The camera head of a patrol robot has two worm drives, and each needs a piece that takes the end play out of its worm, whatever the parts in the row add up to; that makes 120 a year. The worm's 5 mm shaft runs in a 625 ball bearing, 16 mm outside and 5 mm wide, which slides in an aluminium wall 14.5 mm thick and sits flush with the wall's inner face. The 9.5 mm behind the bearing is yours, and may be bored and cut up to 20 mm across. The shaft's end stands 0.5 mm out of the bearing and turns. If someone forces the camera round, the worm pushes with 400 N. The setting is made once, from outside, and must hold for years of vibration.

End play is best taken out by a screw, since it stops at any depth. An M18 x 1 thread is larger than the bearing, so the bearing can go in from either side, and its fine pitch moves the piece only 0.1 mm in a tenth of a turn. Brass runs in an aluminium thread without seizing, and C360 turns quickly from bar.

A 15.6 mm nose, 3.5 mm long, reaches past the thread's run-out to the bearing. Its face is hollowed 1.5 mm deep to a 13 mm bore, so it touches only the outer ring and clears the turning shaft end by 1 mm. The remaining annulus bears 400 N at 400 / 58 = 7 MPa.

At 9.5 mm long it ends about flush with the wall. Two 3 mm holes, 10 mm apart, take a pin spanner, so no head stands out. Once set, thread-locker holds it.

The part in CadQuery (millimetres):

```python
"""Worm adjuster. Its nose bears on the tail bearing's outer ring. It is turned in until the worm has no end play, whatever the stack's length, and set in thread-locker."""

import cadquery as cq


def revolved(points):
    """A half section (radius, z) revolved about z."""
    return cq.Workplane("XZ").polyline(points).close().revolve(360, (0, 0, 0), (0, 1, 0))


def blind_hole(size, depth):
    """Down from z = 0, and ending in the drill's point."""
    return revolved([(0, 0), (size / 2, 0), (size / 2, -depth), (0, -depth - 0.3 * size)])


TAIL_D = 16
ADJUSTER_D, ADJUSTER_L, ADJUSTER_NOSE, SPANNER_HOLES = 18, 9.5, 3.5, [(5, 0), (-5, 0)]  # M18 x 1

r, nose = ADJUSTER_D / 2, TAIL_D / 2 - 0.2
adjuster = revolved([
    (0, 1.5),
    (nose - 1.3, 1.5),
    (nose - 1.3, 0),
    (nose, 0),
    (nose, ADJUSTER_NOSE),
    (r - 0.6, ADJUSTER_NOSE),
    (r, ADJUSTER_NOSE + 0.6),
    (r, ADJUSTER_L),
    (0, ADJUSTER_L),
])
for x, y in SPANNER_HOLES:
    adjuster = adjuster.cut(blind_hole(3, 4).translate((x, y, ADJUSTER_L)))

result = adjuster
```
